A 5 mm steel strut with 0.5 mm end chamfers keeps two brackets of a belt drive apart, and this part takes its thrust, about 120 N, at the motor's end. It hangs under a flat bracket 4 mm thick. The strut runs parallel to the bracket, 22 mm below its underside, and pushes towards the motor, whose body ends 1.5 mm from the space for this part. On the rear side an arm on the belt passes 5.1 mm from the strut's axis; below, a belt clamp passes 31.5 mm under the bracket. The front side is free for fixings. The strut is pushed in endways from the side away from the motor. 30 pieces a year.

The passing arm decides the shape. Behind the strut I have 5.1 mm, so the lug ends 3.5 mm from the axis and clears by 1.6. That leaves only 1 mm of wall beside the hole, which is acceptable because the thrust goes into the hole's end and not its side.

The block is 16 x 16.5 x 27 mm, milled from 6061-T6, and stays 4.5 mm above the belt clamp. The hole is reamed to 5.02 mm, 8 mm deep. The strut's chamfer seats on the step where the reamed bore meets its smaller pilot hole.

Two M3 threads in the top, 8 mm apart along the strut, sit 8.5 mm to the front, where there is room. The thrust makes 120 x 22 = 2,640 N mm, which tries to open the joint at the end away from the motor. The screw nearer that end takes about 200 N, little for an M3.

The model, in build123d:

```python
"""Strut lug."""

import math
from functools import cache
from build123d import *

PITCH = {2: 0.4, 2.5: 0.45, 3: 0.5, 4: 0.7}
DRILL_POINT = 118
LEAD_IN = 0.3
REAM_STOCK, REAM_ROOM = 0.2, 0.6  # a pilot hole is so much smaller and deeper
SLIP = 0.02  # a reamed seat over its shaft or bushing
BRACKET_BOTTOM = 83
STRUT_D = 5
STRUT_Z = 61
STRUT_IN = 8
STRUT_LUG_L, STRUT_LUG_Y, STRUT_LUG_BOTTOM = 16, (-13, 3.5), 56
STRUT_LUG_SCREWS = [(4, -8.5), (12, -8.5)]
DOWN = (0, 0, -1)
LEFT = (-1, 0, 0)
RIGHT = (1, 0, 0)
REAR = (0, 1, 0)
CUT = Mode.SUBTRACT


def facing(point, way, across=None):
    """A place at point, with its z along way."""
    return Plane(origin=point, x_dir=across or (REAR if abs(way[0]) > 0.5 else RIGHT), z_dir=way).location


def half_section(profile):
    """The face to revolve about z, from (radius, z) corners."""
    return Face(Wire.make_polygon([(r, 0, z) for r, z in profile]))


def block(x, y, z, mode=Mode.ADD):
    with Locations((sum(x) / 2, sum(y) / 2, sum(z) / 2)):
        Box(abs(x[1] - x[0]), abs(y[1] - y[0]), abs(z[1] - z[0]), mode=mode)


def point_length(d):
    return d / 2 / math.tan(math.radians(DRILL_POINT / 2))


def sink(points, way, wall):
    """Cuts a hole at each point; wall lists (radius, depth) from the mouth to the bottom."""
    tool = Solid.revolve(half_section([(0, 0), *wall] + ([(0, wall[-1][1])] if wall[-1][0] else [])), 360, Axis.Z)
    with Locations(*[facing(p, way) for p in points]):
        add(tool, mode=CUT)


def tap(points, way, d, depth, blind=True):
    core, drilled = d - PITCH[d], depth + 2 * PITCH[d]
    sink(points, way, [(d / 2, 0), (d / 2, depth)] + [(core / 2, depth), (core / 2, drilled), (0, drilled + point_length(core))] * blind)


def ream(points, way, d, depth, blind=False):
    pilot, drilled = round(d - REAM_STOCK, 1), depth + REAM_ROOM
    bottom = [(pilot / 2, depth), (pilot / 2, drilled), (0, drilled + point_length(pilot))]
    sink(points, way, [(d / 2 + LEAD_IN, 0), (d / 2, LEAD_IN), (d / 2, depth)] + bottom * blind)


@cache
def make_strut_lug():
    """Hangs under the motor's bracket; the strut's chamfer bears on the step between the reamed bore and its pilot hole."""
    with BuildPart() as lug:
        block((0, STRUT_LUG_L), STRUT_LUG_Y, (STRUT_LUG_BOTTOM - BRACKET_BOTTOM, 0))
        ream([(STRUT_LUG_L, 0, STRUT_Z - BRACKET_BOTTOM)], LEFT, STRUT_D + SLIP, STRUT_IN, blind=True)
        tap([(x, y, 0) for x, y in STRUT_LUG_SCREWS], DOWN, 3, 7.5)
    return lug.part


result = make_strut_lug()
```
